A welding torch is joined to its shock sensor by this coupling, and must come back at the same angle after every change. Measured from the sensor's shoulder, the sensor's shank fills 0 to 20 mm and the torch's shank 22 to 42 mm, both 43.96 mm thick with a 6 mm key standing 2.5 mm out on the same side; on the side opposite the keys the sensor has two M5 ports, 7 mm up and 7 mm to each side of the middle, for fittings 7 mm thick. The wrist can twist the joint with 24 N m, spatter falls on it all day, each end should release on its own, and 1,500 are needed a year.

One slit clamp holds both shanks, and one broached keyway lines them up, so the torch's angle doesn't depend on how the screws are tightened. The keys take the twist: 24 N m at 22 mm is 1.1 kN, about 44 MPa on the flat 10 × 2.5 mm of a key. 6061-T6 bears that easily and adds little weight at the wrist.

The body is turned, 74 mm across and 42 mm long with a 44 mm bore. The 15 mm wall makes room for M5 clamp screws beside the bore.

A 2 mm slit opens the side opposite the keyway. Two screws cross it, 16 and 34 mm up, one over each shank, so that the torch can come off while the collar stays on the sensor. The slit alone wouldn't free it: both screws share the slit, and the lower one sits only 6 mm from the torch's shank. A collar this stiff, left whole, would pass about a third of that screw's squeeze to the torch, 1.6 of 5 kN. The collar hinges on its back wall, 58 mm from the screw and 30 mm from the middle of the shank, so this would press the shank with 3.1 kN, and with a friction of 0.15 on two sides it would then take about 0.9 kN to pull the torch out. So a 2 mm saw cut square to the slit parts the two clamps, 22 to 24 mm up and 59 mm deep from the slit's side, right across the bore. It can't end at the middle of the bore, because the clamps bend mostly behind it. Only the 15 mm back wall joins them, which the twist of 24 N m shears with about 12 MPa, and the release still has to be tested. The lower screw sits high on its shank because the ports are below it: two 7.5 mm holes at 7 mm up let the fittings through. It can't sit higher than 16 mm, where its 9.5 mm head pocket leaves 1.25 mm of metal under the saw cut. The screws enter from opposite sides.

The model, in CadQuery:

```python
"""Torch collar."""

from math import radians, tan
import cadquery as cq

PITCH = 0.8
TAP_DRILL = 4.2
CLEAR = 5.5
DRILL_POINT, TAP_RUN_OUT = 140, 2  # degrees; pitches
LEAD_IN = 0.5
COLLAR_Z = 116
HANDLE_Z = 158
STUB_D = 44
COLLAR_D = 74
COLLAR_LENGTH, CLAMP_HEAD = HANDLE_Z - COLLAR_Z, 18
KEY_WIDTH, KEY_REACH = 6, 24.8
CLAMP_X = -28
CLAMP_SPOTS = {1: 16, -1: 34}  # height of the screw whose head is toward +Y or -Y
THREAD_D, THREAD_DEPTH = 5, 13


def clamp_screw(hand, z):
    """The head's counterbore, the clearance hole and the tapped hole of one clamp screw."""
    along = cq.Workplane(cq.Plane(origin=(CLAMP_X, 0, z), xDir=(1, 0, 0), normal=(0, hand, 0)))
    drilled = THREAD_DEPTH + TAP_RUN_OUT * PITCH
    point = cq.Solid.makeCone(
        TAP_DRILL / 2,
        0,
        TAP_DRILL / 2 / tan(radians(DRILL_POINT / 2)),
        cq.Vector(CLAMP_X, -hand * drilled, z),
        cq.Vector(0, -hand, 0),
    )
    return (
        along.workplane(offset=CLAMP_HEAD).circle(9.5 / 2).extrude(30 - CLAMP_HEAD)
        .union(along.circle(CLEAR / 2).extrude(CLAMP_HEAD))
        .union(along.circle(THREAD_D / 2).extrude(-THREAD_DEPTH))
        .union(along.circle(TAP_DRILL / 2).extrude(-drilled))
        .union(cq.Workplane(obj=point))
    )


collar = (
    cq.Workplane("XY")
    .circle(COLLAR_D / 2)
    .circle(STUB_D / 2)
    .extrude(COLLAR_LENGTH)
    .edges("%CIRCLE")
    .chamfer(LEAD_IN)
)

keyway = cq.Workplane("XY").box(KEY_REACH, KEY_WIDTH, COLLAR_LENGTH, centered=(False, True, False))
collar = collar.cut(keyway)

for hand, z in CLAMP_SPOTS.items():
    collar = collar.cut(clamp_screw(hand, z))

slit = (
    cq.Workplane("XY", origin=(-40, 0, -1))
    .box(41 - STUB_D / 2, 2, COLLAR_LENGTH + 2, centered=(False, True, False))
)
# parts the two clamps as far as the back wall
cross_cut = (
    cq.Workplane("XY", origin=(-40, 0, 22))
    .box(40 + STUB_D / 2, 80, 2, centered=(False, True, False))
)
ports = (
    cq.Workplane("YZ", origin=(-COLLAR_D / 2, 0, 0))
    .pushPoints([(7, 7), (-7, 7)])
    .circle(7.5 / 2)
    .extrude(19)
)

result = collar.cut(slit).cut(cross_cut).cut(ports)
```
